- Floor of the carriage that moves a forklift's mast; it joins the two side plates and takes the reach cylinder's push.
- Datum: x from the centre plane, y forward from the mast's front face, z from the ground. The top face is at z = 75.
- Side plates: inner faces at x = ±380, from y = −470 to 120.
- Mast channels stand on it at |x| 340 to 380, y −130 to 0. A 12 mm cross plate stands behind them.
- Two cylinder lugs stand at x = 149 to 164 and 196 to 211, y 55 to 115. Their pin is 37 above the floor: 33 kN push, 21 kN pull.
- A scanner stands at (−116, −26), with two M5 threads in its foot, 44 apart along x.
- An encoder stands at (−222, −26); its foot has two M5 clearance holes, 94 apart along y.
- Keep 50 clear of the ground.
- 200 a year.

The floor is one flat S355 plate, because everything on it is either welded or screwed down. It is 760 mm wide and fits exactly between the side plates. It runs from y = −340 to 120: flush with their front ends, 5 mm past the cylinder lugs, and well behind the mast's feet.

At 16 mm thick its underside is 59 above the ground. The cylinder's push spreads along both side welds, but its pin is 45 above the plate's middle, so 33 kN also bends the plate by 1.5 kN m. Behind the lugs about 180 mm of its width takes that, at about 190 MPa. A 12 mm plate would bear some 330 MPa there: too near the 355 at which S355 yields. Through 16 mm the scanner takes M5 × 25 screws.

Three windows of 190 × 90 mm behind the mast take out about 6.3 kg. Their corners are rounded to 20 mm.

The encoder gets two tapped M5 holes, since its screws come from above. The scanner has its threads in its own foot, so the plate has 5.5 mm clearance holes and its screws enter from below. Outline, windows and holes need only cutting, drilling and tapping.

The model, in CadQuery:

```python
"""Reach floor. x and y are the brief's; z = 0 is the underside, 59 above the ground."""

import cadquery as cq

SIDES = (-1, 1)
CLEAR = {3: 3.4, 4: 4.5, 5: 5.5, 6: 6.6, 8: 9, 10: 11, 12: 13.5, 16: 17.5}
GUIDE_GAP = 10
RAIL_W = 55
RAIL_X = 465
FORK_SCANNER = (-116, -26)  # on the reach floor; it looks out under the raised forks
SCANNER_SCREWS = (-22, 22)
SLED_T = 20
SLED_Y = (-470, 120)
SLED_X = RAIL_X - RAIL_W - GUIDE_GAP - SLED_T
FLOOR_T = 16  # the reach cylinder's push, above the plate, bends it behind the lugs
FLOOR_BACK, FLOOR_WINDOW, FLOOR_WINDOW_Y, FLOOR_WINDOW_XS = -340, (190, 90), -235, (-240, 0, 240)
FLOOR_UNITS = {"Height encoder": ((-222, -26), (64, 76, 80), (0, 94), 5)}


def grid(pitch, centre=(0, 0)):
    """Two or four screw places."""
    return sorted({(centre[0] + a * pitch[0] / 2, centre[1] + b * pitch[1] / 2) for a in SIDES for b in SIDES})


windows = (
    cq.Workplane("XY")
    .pushPoints([(x, FLOOR_WINDOW_Y) for x in FLOOR_WINDOW_XS])
    .rect(*FLOOR_WINDOW)
    .extrude(FLOOR_T)
    .edges("|Z")
    .fillet(20)
)

floor = (
    cq.Workplane("XY", origin=(0, FLOOR_BACK, 0))
    .box(2 * SLED_X, SLED_Y[1] - FLOOR_BACK, FLOOR_T, centered=(True, False, False))
    .cut(windows)
)
for centre, _, pitch, d in FLOOR_UNITS.values():
    floor = floor.faces(">Z").workplane(origin=(0, 0, 0)).pushPoints(grid(pitch, centre)).hole(d)
floor = (
    floor.faces(">Z")
    .workplane(origin=(0, 0, 0))
    .pushPoints([(FORK_SCANNER[0] + x, FORK_SCANNER[1]) for x in SCANNER_SCREWS])
    .hole(CLEAR[5])
)

result = floor
```
